Design the swinging arm of a wire cheese slicer. Its datum is the point where the wire crosses the hinge axis, with x along the wire and y along the axis. The arm turns in 6.3 mm holes at y = 3 to 5 and y = 54 to 56, in a board that ends at y = 71.5 and x = 112; it may reach y = 120. A wire loop of 6.4 mm inside diameter hooks on at the datum and must swivel. At the other end the wire is drawn by a screw, 7 mm across with two flats 4.5 mm apart, which must not turn; the 14 mm handle that tightens it bears at x = 142.2. Working tension is 70 N, about 90 N in the hardest cut, and 1 mm of wire stretch may cost 10 N at most. A 3 mm spring pin crosses the axis at y = 6.7, level when the arm is 135 degrees open. It is washed by hand; 50,000 a year.

The arm has to act as hinge pin, frame and spring, so it is a U bent from one 6 mm rod. With legs 141 mm apart and 92 mm long it gives 0.14 mm per newton, so 1 mm of stretch costs 7 N. At 90 N the stress is 90 x 92 / 21.2 = 390 MPa, and about 480 MPa inside the bends. That calls for cold-drawn 304 with a yield of at least 690 MPa. Both bends have a 12 mm radius and start 8.5 mm past the board.

The model has the legs parallel, as they must stand at 70 N. An arm bent to that shape would close by 70 x 0.14 = 9.8 mm when tightened, and the handle's seat would miss x = 142.2 by as much. So the arm is made with its bends open, the hinge leg's by 3.4 degrees and the free leg's by 2.8 degrees: they turn 86.6 and 87.2 degrees instead of 90. That sets the slack legs nearly 10 mm further apart at the wire, and the screw draws them parallel.

The free leg's tip is pressed to 2.4 mm and trimmed to 10 mm wide, which gives the handle a flat seat. Its 7.2 x 4.8 mm hole holds the screw by its flats with 0.3 mm of play.

The hinge leg runs 3 mm past the wire, with a 1 mm chamfer to lead the loop on. The loop swivels in a groove 0.8 mm wide and 5 mm across at the bottom. The groove is machined after bending; the flat is trimmed and pierced.

The model, in FreeCAD:

```python
"""Arm, in its shape at working tension; slack, its bends stand open."""

import math

import FreeCAD as App
import Part
from FreeCAD import Vector

OPEN = 135  # degrees from level
ROD, SPAN, REACH, BEND_R = 6, 141, 92, 12
# Not drawn below, but the arm is bent to it: slack, the pivot leg's bend stands 3.4 degrees open
# and the free leg's 2.8 degrees; the screw then draws the legs parallel, at 70 N
TIP = 10  # the free leg's length past the wire
FLAT_L, FLAT_W, FLAT_T = 18, 10, 0.4 * ROD
SPREAD, RUNOUT = 1.96 * ROD, 1.2 * ROD  # the flat's width before it is trimmed, and its blend into the rod
KEY_L, KEY_W, KEY_R = 7.2, 4.8, 1  # hole in the flat, which keeps the screw from turning
NOSE, NOSE_LEAD = 3, 1  # the pivot leg's length past the wire, and its chamfer
GROOVE_D, GROOVE_W = 5, 0.8  # the wire's loop swivels in it
PIN_D = 3
STRIP = 2
EAR_Y = (3, 56)
END_PLAY = 0.2  # on each side of the stop pin
LEDGE_Y = EAR_Y[0] + STRIP + END_PLAY
PIN_Y = LEDGE_Y + PIN_D / 2

X_AXIS, Y_AXIS = Vector(1, 0, 0), Vector(0, 1, 0)

flat_end = FLAT_L - TIP

# The free leg's tip is pressed flat, trimmed, and pierced for the screw's neck
round_end = Part.Wire(Part.makeCircle(ROD / 2))
pressed_end = Part.makePolygon([
    Vector(-FLAT_T / 2, -SPREAD / 2, RUNOUT),
    Vector(FLAT_T / 2, -SPREAD / 2, RUNOUT),
    Vector(FLAT_T / 2, SPREAD / 2, RUNOUT),
    Vector(-FLAT_T / 2, SPREAD / 2, RUNOUT),
    Vector(-FLAT_T / 2, -SPREAD / 2, RUNOUT),
])
blend = Part.makeLoft([round_end, pressed_end], True)
blend.Placement = App.Placement(Vector(SPAN, flat_end + RUNOUT, 0), App.Rotation(X_AXIS, 90))

flat = Part.makeBox(
    FLAT_T, 2 * FLAT_L, SPREAD,
    Vector(SPAN - FLAT_T / 2, flat_end - 2 * FLAT_L, -SPREAD / 2),
)

x = SPAN - ROD
r = FLAT_W / 2
y1, y2 = flat_end - FLAT_L + r, flat_end + FLAT_L - r
outline_wire = Part.Wire([
    Part.LineSegment(Vector(x, y1, -r), Vector(x, y2, -r)).toShape(),
    Part.Arc(Vector(x, y2, -r), Vector(x, y2 + r, 0), Vector(x, y2, r)).toShape(),
    Part.LineSegment(Vector(x, y2, r), Vector(x, y1, r)).toShape(),
    Part.Arc(Vector(x, y1, r), Vector(x, y1 - r, 0), Vector(x, y1, -r)).toShape(),
])
outline = Part.Face(outline_wire).extrude(Vector(2 * ROD, 0, 0))

key = Part.makeBox(2 * ROD, KEY_L, KEY_W, Vector(SPAN - ROD, -KEY_L / 2, -KEY_W / 2))
key = key.makeFillet(
    KEY_R,
    [e for e in key.Edges if abs(e.tangentAt(e.FirstParameter).x) > 0.99],
)
tip = blend.fuse(flat).common(outline).cut(key)

bend = BEND_R * (1 - math.sqrt(0.5))  # from the outer corner's sides to the middle of the arc
path = Part.Wire([
    Part.LineSegment(Vector(0, -NOSE, 0), Vector(0, REACH - BEND_R, 0)).toShape(),
    Part.Arc(
        Vector(0, REACH - BEND_R, 0),
        Vector(bend, REACH - bend, 0),
        Vector(BEND_R, REACH, 0),
    ).toShape(),
    Part.LineSegment(Vector(BEND_R, REACH, 0), Vector(SPAN - BEND_R, REACH, 0)).toShape(),
    Part.Arc(
        Vector(SPAN - BEND_R, REACH, 0),
        Vector(SPAN - bend, REACH - bend, 0),
        Vector(SPAN, REACH - BEND_R, 0),
    ).toShape(),
    Part.LineSegment(
        Vector(SPAN, REACH - BEND_R, 0), Vector(SPAN, flat_end + RUNOUT, 0)
    ).toShape(),
])
# The nose stands free beyond its ear, so the wire's loop slips over it with the arm in place
profile = Part.Wire(Part.makeCircle(ROD / 2, Vector(0, -NOSE, 0), Vector(0, -1, 0)))
rod = path.makePipeShell([profile], True, False)
rod = rod.makeChamfer(
    NOSE_LEAD,
    [e for e in rod.Edges if all(abs(v.Y + NOSE) < 1e-4 for v in e.Vertexes)],
)

groove_start = Vector(0, -GROOVE_W / 2, 0)
groove = Part.makeCylinder(ROD, GROOVE_W, groove_start, Y_AXIS).cut(
    Part.makeCylinder(GROOVE_D / 2, GROOVE_W, groove_start, Y_AXIS)
)

# The stop pin's hole is level when the arm is open
pin_hole = Part.makeCylinder(PIN_D / 2, 2 * ROD, Vector(-ROD, PIN_Y, 0), X_AXIS)
pin_hole = pin_hole.rotated(Vector(0, 0, 0), Y_AXIS, OPEN)

result = rod.fuse(tip).cut(groove).cut(pin_hole).removeSplitter()
Part.show(result)
```
